A flat carrier holds the light electronics in a vehicle's pressure tube and slides in through a 138 mm bore. One is needed. Millimetres: x across, y aft from the tube's front window; its underside lies 8 above the bore's axis.

- Rear support: block from y 236 aft, M3 threads at x ±16 and ±46, y 241.5.
- Front support: bulkhead, screws for 3 mm at x ±24, y 58.
- On top, M3: circuit board x ±27, y 122 and 158; contactor x -38, y 175 and 217; fuse holder x -10, y 179 and 221.
- Underneath, M3: blower x 22, y 69 and 117; camera x 0, y 137 and 167; fuse block x ±56, y 204.
- Underneath, M2.5: computer x -56.5 and -7.5, y 56 and 114.
- Wires cross through grommets for a 14 hole at x 16, y 227, and for 22 holes at x 46, y 160 and x 16, y 177.

Parts hang on both faces, and nobody can hold a nut behind a board that's already fitted. So the plate itself takes the threads: fourteen M3 and four M2.5. At 4.76 mm thick it gives an M3 screw more than nine turns, and it is stiff enough to span from bulkhead to block.

Aluminium 6061-T6 sheet is cut by laser in one outline, 124 x 196 mm with 3 mm corners. Holes narrower than the plate is thick are drilled instead, and the threads tapped. Tumbling takes off the burrs, which matters where wires pass.

At this height the 138 mm bore is about 135 mm wide, so 124 mm slides through with room to spare. The rear edge laps 11 mm over the block, enough for a row of four screws. The six holes for the supports are 3.4 mm, plain clearance.

CAD program (CadQuery, mm):

```python
"""Tray. Carries the light electronics ahead of the heat block; z = 0 on its underside, which lies 8 above the bore's axis"""

import cadquery as cq

SIDES = (1, -1)
PORT_T = 12
TUBE_L = 300
COLLAR_T = 10
TUBE_Y = PORT_T + COLLAR_T
CAP_Y = TUBE_Y + TUBE_L + COLLAR_T
BLOCK_L = 96
BLOCK_SCREW_XS = (-46, -16, 16, 46)
TRAY_T, TRAY_W, TRAY_FROM, TRAY_LAP = 4.76, 124, 51, 11
BLOCK_Y = CAP_Y - BLOCK_L
BULKHEAD_SCREW = (24, 58)
BELLY_CAMERA_Y, BELLY_CAMERA_PITCH = 152, 30
COMPUTER_X, COMPUTER_Y, COMPUTER_HOLES = -32, 95, [(x, y) for x in (-24.5, 24.5) for y in (-39, 19)]  # M2.5 at 58 x 49
BLOWER_X = 22
BLOWER_Y = 93
BLOWER_TAB = 24
BOARD_Y = 140
BOARD_HOLES = [(x, y) for x in (-27, 27) for y in (-18, 18)]
RELAY_X = -38
RELAY_Y = 196
FUSE_X = -10
FUSE_Y = 200
FUSE_TAB = 21
FUSE_BLOCK_Y = 204
FUSE_BLOCK_SCREW_X = 56
SIGNAL_WAY, FEED_WAY, DATA_WAY, SIGNAL_HOLE, FEED_HOLE = (16, 227), (46, 160), (16, 177), 14, 22
CLEAR = {2.5: 2.9, 3: 3.4, 4: 4.5, 5: 5.5, 6: 6.4}

BLOCK_SEATS = [(x, BLOCK_Y + TRAY_LAP / 2) for x in BLOCK_SCREW_XS]
BULKHEAD_SEATS = [(s * BULKHEAD_SCREW[0], BULKHEAD_SCREW[1]) for s in SIDES]
BOARD_SEATS = [(x, BOARD_Y + y) for x, y in BOARD_HOLES]
TAB_SEATS = [(x, y + s * FUSE_TAB) for x, y in ((RELAY_X, RELAY_Y), (FUSE_X, FUSE_Y)) for s in SIDES]
BLOWER_SEATS = [(BLOWER_X, BLOWER_Y + s * BLOWER_TAB) for s in SIDES]
FUSE_BLOCK_SEATS = [(s * FUSE_BLOCK_SCREW_X, FUSE_BLOCK_Y) for s in SIDES]
COMPUTER_SEATS = [(COMPUTER_X + x, COMPUTER_Y + y) for x, y in COMPUTER_HOLES]
BELLY_SEATS = [(0, BELLY_CAMERA_Y + s * BELLY_CAMERA_PITCH / 2) for s in SIDES]
TRAY_WAYS = [(*SIGNAL_WAY, SIGNAL_HOLE), (*FEED_WAY, FEED_HOLE), (*DATA_WAY, FEED_HOLE)]
TRAY_HOLES = [(x, y, CLEAR[3]) for x, y in BLOCK_SEATS + BULKHEAD_SEATS]
TRAY_THREADS = [*((x, y, 3) for x, y in BOARD_SEATS + TAB_SEATS + BLOWER_SEATS + FUSE_BLOCK_SEATS + BELLY_SEATS),
                *((x, y, 2.5) for x, y in COMPUTER_SEATS)]

tray = (
    cq.Workplane("XY", origin=(0, TRAY_FROM, 0))
    .box(TRAY_W, BLOCK_Y + TRAY_LAP - TRAY_FROM, TRAY_T, centered=(True, False, False))
    .edges("|Z")
    .fillet(3)
)

holes = cq.Workplane("XY")
for x, y, d in TRAY_WAYS + TRAY_HOLES + TRAY_THREADS:
    holes = holes.moveTo(x, y).circle(d / 2)

result = tray.cut(holes.extrude(TRAY_T))
```
